The same hub goes on both the motor shaft and the pump shaft, 6,000 a year.

- Shafts: 14 mm, ends 12 mm apart. The pump's seat is 18 mm long, from shoulder to end.
- Keys: 5 mm wide, 9 mm of straight flank, top 9 mm from the axis.
- Between the hubs lies a rubber spider, 32 mm across and 11 mm thick, with a 17.4 mm core and six gaps of 36°. Each hub drives through alternate gaps.
- Torque 2.5 N m at 1,500 rpm, with frequent starts.
- A fan cup surrounds the coupling, 33.4 mm inside at its narrowest.
- The hub must be locked endwise. A driver reaches it radially, 9 mm from the shaft-side face and 135° from the key.
- Air up to 70 °C.

2.5 N m is little for this size, so 6061-T6 is strong enough and light. The key's flank sees about 20 MPa (2,500 ÷ 7 ÷ (9 × 2)).

The hub is turned to 32 mm, the spider's diameter, which leaves 0.7 mm to the cup. Its body is 18 mm long and fills the pump's seat. The bore is reamed to 14 mm and the 5 mm keyway broached to 9.3 mm from the axis, clear of the key's top.

Three jaws of 36° fill every other gap in the spider. They are milled, 11 mm long, and stop 1 mm short of the opposite hub. An 18 mm bore between them clears the spider's core. At a mean radius of 12.5 mm each jaw pushes with 67 N, about 1 MPa on the rubber.

An M5 set screw at the given place locks the hub on its shaft.

The model, in build123d:

```python
"""Coupling hub."""

from math import cos, radians, sin
from build123d import *

SHAFT_END_D = 14
KEY_W = 5
HUB_D = 32
HUB_L = 18
JAW_L = 11
JAW_BORE = 18
JAW_ANGLE = 36
KEYWAY_TO = 9.3
SET_ANGLE = 135  # from the keyway to the set screw


def bore(start, way, d, depth, mode=Mode.SUBTRACT):
    with Locations(Plane(origin=start, z_dir=way)):
        Cylinder(d / 2, depth, align=(Align.CENTER, Align.CENTER, Align.MIN), mode=mode)


def outline(points, radius=0):
    with BuildSketch() as sketch:
        with BuildLine():
            Polyline(*points, close=True)
        make_face()
        if radius:
            fillet(sketch.vertices(), radius)
    face = sketch.face()
    return face if face.normal_at().Z > 0 else -face


def turned(points):
    """A solid about z from (radius, z) points."""
    with BuildPart() as body:
        with BuildSketch(Plane.XZ):
            add(outline(points))
        revolve(axis=Axis.Z)
    return body.part


def block(x0, x1, y0, y1, z0, z1, mode=Mode.ADD):
    with Locations((x0, y0, z0)):
        Box(x1 - x0, y1 - y0, z1 - z0, align=Align.MIN, mode=mode)


def sectors(count, angle, start):
    """Wedges that open from the axis."""
    wedge = [(0, 0), *[(HUB_D * cos(radians(a)), HUB_D * sin(radians(a))) for a in (-angle / 2, angle / 2)]]
    return [Rot(0, 0, start + 360 * k / count) * outline(wedge) for k in range(count)]


def radial(angle):
    return Vector(cos(radians(angle)), sin(radians(angle)))


with BuildPart() as hub:
    add(turned([(SHAFT_END_D / 2, 0), (HUB_D / 2, 0), (HUB_D / 2, HUB_L + JAW_L), (JAW_BORE / 2, HUB_L + JAW_L), (JAW_BORE / 2, HUB_L), (SHAFT_END_D / 2, HUB_L)]))
    for gap in sectors(3, 120 - JAW_ANGLE, 0):
        extrude(Pos(0, 0, HUB_L) * gap, JAW_L, mode=Mode.SUBTRACT)
    block(0, KEYWAY_TO, -KEY_W / 2, KEY_W / 2, 0, HUB_L, Mode.SUBTRACT)
    bore((0, 0, HUB_L / 2), radial(SET_ANGLE), 5, HUB_D)

result = hub.part
```
